A thin ABS hatch, 438 mm wide and 3.1 mm thick, hangs on hooks and is held by latches near its middle height, so its upper and lower edges are free to bow and rattle. Design the stiffener that is bonded behind each of these edges, on a flat face; the upper face is 68 mm high. From the hatch's middle, the hinge hooks begin at 199 mm on both sides. Behind the sheet there are 28 mm before the nearest equipment. The hatch is opened by hand, often in a hurry, and works from 5 to 40 °C. Two hatches with two stiffeners each make 2000 a year.

A strip set on edge stiffens best for its weight. This one stands 25 mm out from the sheet, inside the 28 mm allowed, and is 8 mm thick. Its own stiffness is 8 × 25³ / 12 = 10,400 mm⁴, against 68 × 3.1³ / 12 = 170 mm⁴ for the upper face, so the edge stays straight.

It is cut from ABS, like the hatch: the same adhesive suits both, and they grow alike with heat, so the bond is not sheared. The outline is flat and simple, so a router cuts it from 8 mm sheet and no mould is needed. It must not be cut by laser: ABS this thick melts and chars, and its fumes contain hydrogen cyanide.

The 8 mm edge gives the glue a continuous face 368 mm long. The ends stop 184 mm from the middle, 15 mm short of the hooks. The two inner corners are rounded to 15 mm, to spare hands and cables.

CAD program (CadQuery, mm):

```python
"""End rib."""

import cadquery as cq

END_HALF = 219
HOOK_T = 8
RIB_W = 25
RIB_SHORT = 35

end = END_HALF - RIB_SHORT
rib = (
    cq.Workplane("XY")
    .box(2 * end, RIB_W, HOOK_T, centered=(True, False, False))
    .translate((0, -RIB_W, 0))
    .edges("|Z and <Y")
    .fillet(15)
)

result = rib
```
